This piston squeezes foil sausages of sealant in a 51 mm bore and must keep the crumpled foil ahead of it; 50,000 a year are needed. It rides on a flat steel disc, 42 mm across and 4 mm thick, which pushes it with up to 3.75 kN, and it must come off by hand, without tools, when the disc's front face stands 3 mm inside the open barrel. At the end of its travel it stops against a cap flange with a 36 mm opening; behind the disc there is 4.7 mm of room outside a radius of 16 mm, and the piston meets sealant, solvent wipes and damp.

Sealing, snapping on and pulling off all need a springy material that hardly swells, so I mould it in acetal.

The lip is 51.3 mm across, 0.3 mm over the bore. Twelve slots divide it into fingers, and a deep groove inside them makes them soft, so they follow the bore with little drag. The slots also let air pass.

The nose enters the cap's opening to push out the last sealant, while a flat land round it stops on the flange. That land stands 14 mm ahead of the disc, so with the cap off it is 11 mm outside the barrel and fingers can grip the rim.

Four claws reach 3.5 mm behind the disc, and each barb laps the rim by 0.8 mm. Their backs slope by 30°, so a firm pull releases them; I estimate 85 to 100 N, to be tested. A hub, eight ribs and a ring bear on the disc, at about 9 MPa under 3.75 kN, and keep the walls thin enough to mould well.

CAD program (FreeCAD, mm):

```python
"""Piston. Its claws hold it on the pusher, free to turn, and its slotted lip scrapes the foil off the bore."""

from math import radians, sin, tan
import FreeCAD as App
import Part
from FreeCAD import Vector

BORE = 51  # takes a 600 ml sausage or a 310 ml cartridge
PUSHER_D = 42
PUSHER_T = 4
PISTON_NOSE = [(5.5, 0), (7.5, 4.5)]  # radius, z
PISTON_WALL, LAND_R, LAND_Z = 3, (17, 20), 8
PISTON_D, LIP_Z, LIP_T = BORE + 0.3, 8.5, 0.8  # the lip's fingers spring against the bore, and the pack presses them harder
GROOVE_R, GROOVE_Z, FLOOR_Z = (20.6, 24.2), 15.5, 18  # a deep groove makes the fingers long and soft
LIP_SLOTS, LIP_SLOT_W = 12, 0.8  # let the fingers flex and air pass
PISTON_RIBS, RIB_T, RIB_Z, HUB_R, RING_R = 8, 1.8, 22, (5.8, 8.2), (16.5, 18.6)  # hub, ribs and ring bear on the pusher
CLAWS, CLAW_W, CLAW_T, CLAW_BARB, CLAW_PLAY = 4, 7, 1.4, 0.8, 0.2  # snap over the pusher's rim
CLAW_SLOPE = 30  # the barb's back, off square: a hand pulls the piston off with about 85 N, and the lip drags with about 7
PISTON_BACK = (BORE / 2 - 0.6, FLOOR_Z - 0.5)  # only the lip touches the bore
CLAW_R, CLAW_TOP = PUSHER_D / 2 + CLAW_PLAY, RIB_Z + PUSHER_T + 3.5
CLAW_BACK = [(CLAW_R + CLAW_T, FLOOR_Z), (CLAW_R + CLAW_T - 0.3, CLAW_TOP)]

ORIGIN, AXIS = Vector(0, 0, 0), Vector(0, 0, 1)


def turned(profile):
    """A round body through corners (r, z) or (r, z, radius) about z."""
    points = [Vector(corner[0], 0, corner[1]) for corner in profile]
    corners = []  # each a single point, or the start, middle and end of an arc
    for i, (point, corner) in enumerate(zip(points, profile)):
        if len(corner) == 2:
            corners.append([point])
            continue
        radius = corner[2]
        before = (points[i - 1] - point).normalize()
        after = (points[(i + 1) % len(points)] - point).normalize()
        half = before.getAngle(after) / 2
        setback = radius / tan(half)
        middle = point + (before + after).normalize() * (radius / sin(half) - radius)
        corners.append([point + before * setback, middle, point + after * setback])
    edges = []
    for i, corner in enumerate(corners):
        edges.append(Part.LineSegment(corners[i - 1][-1], corner[0]).toShape())
        if len(corner) == 3:
            edges.append(Part.Arc(*corner).toShape())
    return Part.Face(Part.Wire(edges)).revolve(ORIGIN, AXIS, 360)


def drafted(length, width, height, angle):
    """A rectangle, extruded up from z = 0; it narrows by a positive angle."""
    x, y, inset = length / 2, width / 2, height * tan(radians(angle))
    wedge = Part.makeWedge(-x, 0, -y, -y + inset, -x + inset, x, height, y, y - inset, x - inset)
    return wedge.rotated(ORIGIN, Vector(1, 0, 0), 90)  # a wedge narrows along y


r, back = PISTON_D / 2, LAND_Z + PISTON_WALL
barb, hook = PUSHER_D / 2 - CLAW_BARB, RIB_Z + PUSHER_T
crest = hook + (CLAW_R - barb) * tan(radians(CLAW_SLOPE))
piston = turned([(0, 0), *PISTON_NOSE, (LAND_R[0], LAND_Z), (LAND_R[1], LAND_Z, 0.6), (GROOVE_R[0], GROOVE_Z, 0.8), (GROOVE_R[1], GROOVE_Z, 0.8),
                 (r - LIP_T, LIP_Z), (r, LIP_Z), PISTON_BACK, CLAW_BACK[0], (RING_R[1] + 0.1, FLOOR_Z, 0.5), (RING_R[1], RIB_Z), (RING_R[0], RIB_Z),
                 (RING_R[0] - 0.2, back, 0.8), (HUB_R[1], PISTON_NOSE[1][1] + PISTON_WALL + 0.5, 0.8), (HUB_R[1] - 0.3, RIB_Z), (HUB_R[0], RIB_Z),
                 (HUB_R[0] - 0.3, LAND_Z, 2), (HUB_R[0] - 2.3, PISTON_WALL, 1), (0, PISTON_WALL)])

# each rib and claw body spans the axis, so half a turn places them all
ribs = turned([(HUB_R[0] + 1, LAND_Z - 2), (RING_R[0] + 1, back - 1), (RING_R[0] + 1, RIB_Z), (HUB_R[0] + 1, RIB_Z)])
ribs = ribs.common(drafted(PISTON_D, RIB_T + 0.2, RIB_Z, 0.6))
for i in range(PISTON_RIBS // 2):
    piston = piston.fuse(ribs.rotated(ORIGIN, AXIS, i * 360 / PISTON_RIBS))

claws = turned([(CLAW_R - 0.1, FLOOR_Z - 1), (CLAW_R + CLAW_T, FLOOR_Z - 1), *CLAW_BACK, (CLAW_R + 0.2, CLAW_TOP), (barb, crest + 0.5), (barb, crest), (CLAW_R, hook)])
claws = claws.rotated(ORIGIN, AXIS, 90)  # keeps the seam clear of the claws
claws = claws.common(drafted(PISTON_D, CLAW_W + 0.8, CLAW_TOP, 1))
for i in range(CLAWS // 2):
    piston = piston.fuse(claws.rotated(ORIGIN, AXIS, (i + 0.5) * 360 / CLAWS))
piston = piston.removeSplitter()

# the slots narrow upwards to LIP_SLOT_W
slot_h = GROOVE_Z - 0.8 - LAND_Z
slot = drafted(4, LIP_SLOT_W + 2 * slot_h * tan(radians(1)), slot_h, 1).translated(Vector(r - 1, 0, LAND_Z))
slots = [slot.rotated(ORIGIN, AXIS, i * 360 / LIP_SLOTS) for i in range(LIP_SLOTS)]

result = piston.cut(slots)
Part.show(result)
```
